Two DN40 water fittings with parallel Rp 1½ sockets have to be joined in line, end faces 15 mm apart. Each socket is threaded 19 mm deep and ends in an octagon 55 mm across flats. The joint is drawn up with a spanner and sealant, then stays put at 12 bar and 75 °C; the waterway through it is 38 mm. The product takes one, which makes 5,000 a year.

Taper threads seal in parallel sockets without a gasket, so both ends are R 1½. Such a thread is hand tight at 12.7 mm, and one and a half turns more bring it to about 16 mm. With a 15 mm gap that makes the piece 47 mm long.

In the middle is an octagon, 51 mm across flats and 9 mm wide. It leaves 3 mm to each socket face, so the joint can be tightened without the collar bottoming. Its edges are chamfered.

The bore is a plain 38 mm. Behind the thread roots near the tips about 3 mm of wall is left. I hot forge it in CW617N brass with a pocket from each end, which saves most of the boring, and turn the threads.

The model, in OpenSCAD:

```openscad
// Nipple.

$fn = 96;

PIPE_TAPER = 1 / 16;
PIPE_GAUGE = 12.7;
PIPE = 47.803;
PIPE_ENGAGED = 16;
BORE = 38;
NIPPLE_AF = 51;
NIPPLE_W = 9;
NIPPLE_GAP = 15;
eps = 0.01;

// The radius of a male taper thread, that far from its tip.
function taper_r(length, d = PIPE, gauge = PIPE_GAUGE) =
    (d + (length - gauge) * PIPE_TAPER) / 2;

// A male taper thread, from its tip to a shoulder. It is hand tight at its gauge length, and 1 1/2 turns more draw it home.
function stub(tip, way, length) = [
    [taper_r(2) - 2, tip],
    [taper_r(2), tip + 2 * way],
    [taper_r(length), tip + way * length]
];

// Spanner flats along z, with a flat facing +x.
module flats(across, start, end, sides = 8) {
    translate([0, 0, start])
        rotate(180 / sides)
            cylinder(h = end - start, r = across / 2 / cos(180 / sides), $fn = sides);
}

NIPPLE_END = NIPPLE_GAP / 2 + PIPE_ENGAGED;
NIPPLE_STUB = concat(
    stub(NIPPLE_END, -1, NIPPLE_END - NIPPLE_W / 2),
    [
        [NIPPLE_AF / 2 - 0.5, NIPPLE_W / 2],
        [NIPPLE_AF / 2 + 2.5, NIPPLE_W / 2 - 1.7]
    ]
);

module nipple() {
    difference() {
        intersection() {
            rotate_extrude()
                polygon(concat(
                    [[0, NIPPLE_END]],
                    NIPPLE_STUB,
                    [for (i = [len(NIPPLE_STUB) - 1 : -1 : 0]) [NIPPLE_STUB[i][0], -NIPPLE_STUB[i][1]]],
                    [[0, -NIPPLE_END]]
                ));
            flats(NIPPLE_AF, -NIPPLE_END - eps, NIPPLE_END + eps);
        }
        cylinder(h = 2 * (NIPPLE_END + eps), d = BORE, center = true);
    }
}

nipple();
```
